Please design the front half of a light ball that guards a rover's electronics on a mast. Its contents reach 74 mm from the ball's centre, which is the datum; x is forward, z up, and the halves meet at x = 0.

- Rear half: six M2 screws come from it, 80.5 mm from the centre, 15° either side of the top and of the points 120° and 240° round. They reach 3.7 mm past the seam. The rear half has a twelve-sided rebate, 81.2 mm to its corners and 1.4 mm deep.
- Neck at the bottom: an oblong 20 × 56 mm, long in y, z = -86 to -76, with a bead standing out 1.3 mm from z = -84 to -81.5.
- Two stays, 3 mm thick, taper over their last 7 mm from 7 mm wide to 4 mm at the tip, and end in the seam 81.3 mm out, 30° above level on each side.

A thin film will be glued inside against dust. Radio must pass. The rover may tip over onto the ball. It opens for trimming. Two a year.

Low weight and a possible fall point to a cage instead of a solid shell, and radio rules out metal. I sinter it in PA12, standing on its seam.

The half ball is faceted into 72 triangles with nodes at 82.5 mm. Triangles carry a knock on a node along the bars instead of bending them; a stone that strikes between nodes still bends a bar. The bars are 1.8 mm wide and about 2.5 mm deep, and the longest are 47 mm. Their flat backs give the film a surface to be glued to. How it takes a real fall is to be tested.

A flange 2.7 mm thick stiffens the seam. Six bosses, 6 mm across and 4 mm deep, take threaded inserts, so the ball can be opened often. They lie midway between nodes, where a key clears the bars.

A lip 1.2 mm long fits the rear half's rebate with 0.2 mm of play; it centres the halves and blocks sand. The collar round the neck has a groove for the bead, and notches in the seam hold the stays.

CAD program (FreeCAD, mm):

```python
"""Front cage."""

import math
import FreeCAD as App
import Part
from FreeCAD import Vector

PLAY = 0.2  # a side, round printed pieces
M2_INSERT = 3
NODE_R, CAGE_BAR, CAGE_DEPTH = 82.5, 1.8, 2.6
RINGS = (2.5, 12, 0), (24.5, 12, 15), (49, 12, 0), (74, 6, 0)  # distance from the seam, nodes, first angle
FLANGE_R, FLANGE_T = 83.2, 2.7
LIP_W, LIP_L = 1.1, 1.2  # centres the halves and keeps sand out
SEAM_R, SEAM_BOSS, SEAM_SEAT = 80.5, 6, 4
SEAM_SCREWS = [pair + k for pair in (0, 120, 240) for k in (-15, 15)]  # midway between nodes, where head and key clear the bars
NECK_D, NECK_L, NECK_Z, NECK_H = 20, 18, -86, 10  # oblong neck under the sphere: width, middle to the centre of each round end, underside and height
BEAD, BEAD_Z, BEAD_H = 1.3, -84, 2.5
TRAY_T = 3
STAY_R = 81.3
STAY_W = 7
STAY_TIP = 4
STAY_ANGLE = 60


def polygon(points):
    return Part.makePolygon([*points, points[0]])


def neck_outline(z, grow=0):
    r = NECK_D / 2 + grow
    a, b = Vector(r, -NECK_L, z), Vector(r, NECK_L, z)
    c, d = Vector(-r, NECK_L, z), Vector(-r, -NECK_L, z)
    return Part.Face(Part.Wire([
        Part.LineSegment(a, b).toShape(),
        Part.Arc(b, Vector(0, NECK_L + r, z), c).toShape(),
        Part.LineSegment(c, d).toShape(),
        Part.Arc(d, Vector(0, -NECK_L - r, z), a).toShape(),
    ]))


def stay_tips(grow=0):
    """Where the two stays end in the sphere's seam."""
    half = [(-2 * STAY_W, STAY_W / 2 + grow), (-STAY_W, STAY_W / 2 + grow), (0, STAY_TIP / 2 + grow)]
    outline = [(r, -side) for r, side in half] + half[::-1]
    thick = TRAY_T / 2 + grow
    profile = Part.Face(polygon([Vector(-thick, STAY_R + grow + r, side) for r, side in outline]))
    tip = profile.extrude(Vector(2 * thick, 0, 0))
    return [tip.rotated(Vector(0, 0, 0), Vector(1, 0, 0), angle) for angle in (90 - STAY_ANGLE, 90 + STAY_ANGLE)]


def facets(radius):
    """The triangles of the half cage."""
    def ring(x, count, first):
        return [seam_point(math.sqrt(NODE_R**2 - x**2), first + k * 360 / count, x) * (radius / NODE_R) for k in range(count)]

    a, b, c, d = (ring(*row) for row in RINGS)
    pole, triangles = Vector(radius, 0, 0), []
    for k in range(12):
        triangles += [(a[k - 1], a[k], b[k - 1]), (b[k - 1], a[k], b[k]), (b[k - 1], b[k], c[k]), (c[k - 1], b[k - 1], c[k])]
    for k in range(6):
        j = 2 * k
        triangles += [(c[j - 1], c[j], d[k]), (c[j - 2], c[j - 1], d[k - 1]), (d[k - 1], c[j - 1], d[k]), (d[k - 1], d[k], pole)]
    return triangles, a


def seam_point(radius, degrees, x=0):
    """About the sphere's x axis, from the top toward -y."""
    angle = math.radians(degrees)
    return Vector(x, -radius * math.sin(angle), radius * math.cos(angle))


def seam_plate(radius, thickness):
    """A flat plate on the seam, with a corner at each node of the rim."""
    count = RINGS[0][1]
    outline = polygon([seam_point(radius, k * 360 / count) for k in range(count)])
    return Part.Face(outline).extrude(Vector(thickness, 0, 0))


def seam_pins(diameter):
    return [Part.makeCylinder(diameter / 2, SEAM_SEAT, seam_point(SEAM_R, angle), Vector(1, 0, 0)) for angle in SEAM_SCREWS]


def dome(radius, skirt=0):
    """A faceted half ball; skirt carries its rim on past the seam."""
    triangles, rim = facets(radius)
    foot = [p - Vector(skirt, 0, 0) for p in rim]
    walls = [(rim[k], rim[k - 1], foot[k - 1], foot[k]) for k in range(len(rim)) if skirt]
    return Part.Solid(Part.Shell([Part.Face(polygon(corners)) for corners in (*triangles, *walls, foot[::-1])]))


def opening(a, b, c):
    """The room between the three bars of one triangle."""
    weights = (b - c).Length, (c - a).Length, (a - b).Length
    centre = (a * weights[0] + b * weights[1] + c * weights[2]) * (1 / sum(weights))
    share = 1 - CAGE_BAR / 2 / ((b - a).cross(c - a).Length / sum(weights))
    return Part.makeLoft([polygon([(centre + (p - centre) * share) * f for p in (a, b, c)]) for f in (0.9, 1.05)], True, True)


inside = NODE_R - CAGE_DEPTH

collar = neck_outline(NECK_Z, 3.2).extrude(Vector(0, 0, 2 * NECK_H))
collar = collar.common(Part.makeBox(NECK_D, 4 * NECK_L, 2 * NECK_H, Vector(0, -2 * NECK_L, NECK_Z)))

cage = dome(NODE_R).cut([opening(*corners) for corners in facets(NODE_R)[0]])
cage = cage.fuse([seam_plate(FLANGE_R, FLANGE_T), *seam_pins(SEAM_BOSS), collar])
cage = cage.fuse(seam_plate(inside + LIP_W, -LIP_L))  # the front half's lip
cage = cage.cut(dome(inside, skirt=2 * FLANGE_T))
cage = cage.cut(neck_outline(NECK_Z, PLAY).extrude(Vector(0, 0, 2 * NECK_H)))
cage = cage.cut(neck_outline(BEAD_Z + BEAD_H, BEAD + PLAY).extrude(Vector(0, 0, -BEAD_H - 2 * PLAY)))
cage = cage.cut(stay_tips(PLAY))
cage = cage.cut(seam_pins(M2_INSERT))

result = cage.removeSplitter()
Part.show(result)
```
